On each side of an excavator quick coupler, an upper wall carries the two pins that join it to the arm and link. Measured forward from the body's rear and up from its underside, two bushes of 72 mm outside diameter pass through it at (275, 273) and (580, 273), with up to 51 kN on the rear one and 30 kN on the front one, in the wall's plane. Its inner face is welded to a 25 mm thick plate that runs from 0 to about 550 mm forward and from 161 to 190 mm up, with a hump to 233 mm and a dip to 152 mm at 347, and with a rear end, 63 mm long, that rises to the underside of a 12 mm cross plate. The wall is also welded to the end of that cross plate, whose top rises from (25, 258) to (58, 275). A 32 mm pin must go in from outside at (347, 189). It works outdoors in mud, and 1,200 are needed a year.

The wall has to spread two pin loads into a long weld, so it is a flat plate with two ears. I take 12 mm S355, laser-cut and painted. The rear bush bears on it with 51,000 / (72 × 12) = 59 MPa, so hard plate isn't needed.

The bush holes are 72.4 mm, for welding only. About 33 mm of plate stands above the rear hole. The front hole has only about 10 mm at its thinnest, toward the front, where the welded bush backs it up.

The lower edge runs at 176 mm, which leaves 15 mm of the thick plate showing below it for a fillet weld. At 347 mm forward the edge dips to about 152, flush with the thick plate's own dip, so the fillet breaks off there. Without the dip it would cut into the 38 mm window for the cross pin. The rear top edge follows the cross plate just below its top face, which leaves room for that weld. The top sags between the ears in a wide curve, which saves weight.

The part in OpenSCAD (millimetres):

```openscad
// Side plate.

$fn = 96;

PLATE = 12;
SIDE_Z = 176;
SIDE_REAR = 20;
WELD_PLAY = 0.4;  // of a cut hole round a piece that is welded in
MOUNT_Y = 275;
MOUNT_CENTRES = 305;
MOUNT_Z = 273;
MOUNTS = [[MOUNT_Y, MOUNT_Z], [MOUNT_Y + MOUNT_CENTRES, MOUNT_Z]];
COLLAR_D = 72;
AXIS_Z = 189;
ANCHOR_Y = 347;
ANCHOR = [ANCHOR_Y, AXIS_Z];
ANCHOR_WINDOW = 38;

// x, y and radius of each corner
OUTLINE = [
    [SIDE_REAR, SIDE_Z, 2], [ANCHOR_Y - 52, SIDE_Z, 20], [ANCHOR_Y, 144, 45], [ANCHOR_Y + 52, SIDE_Z, 20],
    [562, SIDE_Z, 3], [641, 274, 60], [594, 350, 60], [420, 310, 540], [266, 346, 80], [143, 325, 500],
    [SIDE_REAR, 249, 3]
];

ARC_STEPS = 32;  // segments in each rounded corner
eps = 0.01;

function xy(corner) = [corner[0], corner[1]];
function unit(v) = v / norm(v);

// Arc of radius r that rounds corner p, between its neighbours a and b
function corner_arc(a, p, b, r) =
    let (
        u = unit(a - p),
        v = unit(b - p),
        half = acos(u * v) / 2,
        centre = p + unit(u + v) * r / sin(half),
        start = p + u * r / tan(half) - centre,
        from = atan2(start[1], start[0]),
        sweep = sign(cross(-u, v)) * (180 - 2 * half)
    )
    [for (i = [0 : ARC_STEPS])
        let (angle = from + sweep * i / ARC_STEPS)
        centre + r * [cos(angle), sin(angle)]];

function rounded(corners) =
    let (n = len(corners))
    [for (i = [0 : n - 1])
        each corner_arc(
            xy(corners[(i + n - 1) % n]),
            xy(corners[i]),
            xy(corners[(i + 1) % n]),
            corners[i][2]
        )];

module plate() {
    linear_extrude(PLATE)
        polygon(rounded(OUTLINE));
}

module hole(position, d) {
    translate([position[0], position[1], -eps])
        cylinder(d = d, h = PLATE + 2 * eps);
}

difference() {
    plate();
    for (mount = MOUNTS)
        hole(mount, COLLAR_D + WELD_PLAY);
    hole(ANCHOR, ANCHOR_WINDOW);
}
```
